A scrubbing roller turns at 260 rpm, and its free end needs a fixed journal that draws straight out of it when a 3 mm end plate is taken off. The roller's end face stands 1 mm from the plate's inner face, and its polymer bush has a bore of 12.1 mm, 22 mm deep, on the axis of a 5.5 mm hole in the plate. The journal also limits the roller's end play; it works in water, detergent and grit under up to 64 N across the axis, and each robot needs two, or 2,000 a year.

A polymer bush wants a smooth, hard journal that doesn't rust in detergent. Stainless 303 stands up to detergent and turns smooth from bar, but at about 200 HB it isn't hard, and grit in the bush can score it. The load is light and one screw changes the journal, so it is looked at whenever the roller is out, and replaced once it is scored.

The journal is 11.94 mm across, which leaves 0.16 mm in the bush. It stands 20 mm off the plate, so 19 mm lie in the bore and 3 mm stay free at its bottom. The pressure is 64 / (12 x 19) = 0.3 MPa, at a sliding speed of only 0.16 m/s. A 1 mm chamfer at the tip leads it in when the plate goes back on.

An 18 mm flange, 0.8 mm thick, seats on the plate. It fills all but 0.2 mm of the gap, and so limits the roller's end play.

An M5 thread, 10 mm deep, takes a screw from outside the plate. The smaller tap drill runs right through, so chips and coolant come out.

The part in build123d (millimetres):

```python
"""Roller stub."""

import functools
from build123d import *

STUB, STUB_FLANGE = (11.94, 20), (18, 0.8)  # diameters and lengths


def turned(profile):
    """A solid about z, from (radius, z) points."""
    return Solid.revolve(Face(Wire.make_polygon([(r, 0, z) for r, z in profile])), 360, Axis.Z)


@functools.cache
def make_roller_stub():
    (r, long), (rim, thick) = ((d / 2, length) for d, length in (STUB, STUB_FLANGE))
    with BuildPart() as stub:  # M5
        add(turned([(2.5, 0), (rim, 0), (rim, thick), (r, thick), (r, long - 1), (r - 1, long), (2.1, long), (2.1, long / 2), (2.5, long / 2)]))
    return stub.part


result = make_roller_stub()
```
